Eleven wires run from a terminal row to the sockets in the opening front of a 400 V distribution board. They lie in a comb on the enclosure's floor, and this part keeps them there, so that moving the front does not tug at the terminals.

- Comb: a rib 2 mm thick and 102 long, with its top 8.6 mm above the floor. Its slots are open at the top and 4.55 wide.
- The wires are 6 mm², at 0, 10, 20, 30, 37 and 44 mm to either side of the comb's middle. Their axes lie 2.3 mm below its top.
- A boss at each end, 51 mm from the middle and level with the comb's top, takes a 3.5 mm screw with a 6.6 mm head.
- The enclosure is 112.9 mm wide inside at that height.
- No wire may slip out, including those in the middle.
- The air reaches 60 °C, and the part lies against live wires' insulation.
- One a board, 20,000 a year.

The screws are 102 mm apart, and wires between them can push the clamp up. Its stiffness in the middle therefore decides the shape.

A flat strip 12 wide and 2 thick would bend easily. I add two flanges, 1.6 thick and 5 high, along its front side. The second moment of area goes from 12 x 2³ / 12 = 8 mm⁴ to over 150, nearly 20 times as much, for less than twice the plastic.

The underside stays flat and closes all eleven slots at once. The flanges stand 8 mm apart, so the 6.6 mm screw heads sit between them on the flat. The holes are 3.9 for the 3.5 screws. At 111 long, the clamp has about 1 mm to the enclosure's wall at each end.

It is injection moulded in flame-retardant PA6, since it lies on live wires and must neither conduct nor feed a fire. The channel draws straight out of a simple two-part mould.

The part in build123d (millimetres):

```python
"""Wire clamp."""

from build123d import *

DRAFT = 0.6
CUT = Mode.SUBTRACT
ROOF = 2
COMB_X = 51
CLEARANCE = 3.9


def slab(w, h, r, z0, z1, at=((0, 0),), draft=DRAFT, mode=Mode.ADD):
    """Rounded rectangles on z0, extruded to z1 and narrowing by the draft."""
    with BuildSketch(*[Plane((x, y, z0), (1, 0, 0), (0, 0, z1 - z0)) for x, y in at]) as outline:
        RectangleRounded(w, h, r) if r else Rectangle(w, h)
    for face in outline.sketch.faces():
        extrude(face, abs(z1 - z0), taper=draft, mode=mode)


def post(d, z0, z1, at=((0, 0),), draft=DRAFT, mode=Mode.ADD):
    """Round bosses or cored holes, d across on z0 and narrowing toward z1."""
    with BuildSketch(*[Plane((x, y, z0), (1, 0, 0), (0, 0, z1 - z0)) for x, y in at]) as outline:
        Circle(d / 2)
    extrude(outline.sketch, abs(z1 - z0), taper=draft, mode=mode)


def pair(x, y=0):
    return [(-x, y), (x, y)]


with BuildPart() as clamp:
    slab(2 * COMB_X + 9, 12, 2, 0, ROOF)
    slab(2 * COMB_X, 1.6, 0, ROOF, 7, [(0, s * 4.8) for s in (-1, 1)])
    post(CLEARANCE, ROOF, 0, pair(COMB_X), mode=CUT)

result = clamp.part
```
